- Closes the cable entry in the floor of a hire robot's control cabinet, from below.
- Datum: the centre of the entry, a 200 × 110 mm opening in a 4 mm steel floor.
- Four M4 threads round it, at (±108, ±63).
- Cables for the customer's line and gripper come in here. Their number and size differ with each hire, so the installer makes the holes on site with a hand punch or step drill.
- It must be cheap enough to replace after a few hires.
- It carries the pull of the cable glands, and keeps dust and mice out.
- Dry hall, close to the floor. 200 a year, plus spares.

Nobody knows the next customer's cables, so the plate is left blank, with only its four fixing holes. It is the part that gets spoiled so that the cabinet's floor does not.

Galvanised sheet 2 mm thick is stiff enough to hold a gland and still easy to drill by hand. The zinc protects it without paint, and paint would chip at every new hole.

The outline is 232 × 142 mm with rounded corners, a lap of 16 mm all round the opening. The screw holes fall in the middle of that lap, 8 mm from each edge. They are 4.5 mm, so a plate drilled elsewhere still goes on.

It is laser-cut and then tumbled, because fitters handle it by the edge. There is no gasket, so it stops dust only as well as two flat sheets do.

The model, in FreeCAD:

```python
"""Gland plate."""

import FreeCAD as App
import Part
from FreeCAD import Vector

CLEAR = {3: 3.4, 4: 4.5, 5: 5.5, 6: 6.6, 8: 9, 10: 11, 12: 13.5, 16: 17.5}


def corners(u, v, at=(0, 0)):
    return [(at[0] + a * u, at[1] + b * v) for a, b in ((1, 1), (-1, 1), (-1, -1), (1, -1))]


def rod(d, z0, z1, spots):
    return [Part.makeCylinder(d / 2, abs(z1 - z0), Vector(u, v, min(z0, z1))) for u, v in spots]


GLAND_PLATE_T = 2
ENTRY = (200, 110)
ENTRY_LAP = 16
entry_fixings = lambda at=(0, 0): corners((ENTRY[0] + ENTRY_LAP) / 2, (ENTRY[1] + ENTRY_LAP) / 2, at)

length, width = [size + 2 * ENTRY_LAP for size in ENTRY]
plate = Part.makeBox(length, width, GLAND_PLATE_T, Vector(-length / 2, -width / 2, 0))
upright = [e for e in plate.Edges if e.BoundBox.ZLength > GLAND_PLATE_T / 2]
plate = plate.makeFillet(6, upright)
plate = plate.cut(rod(CLEAR[4], 0, GLAND_PLATE_T, entry_fixings()))

result = plate
Part.show(result)
```
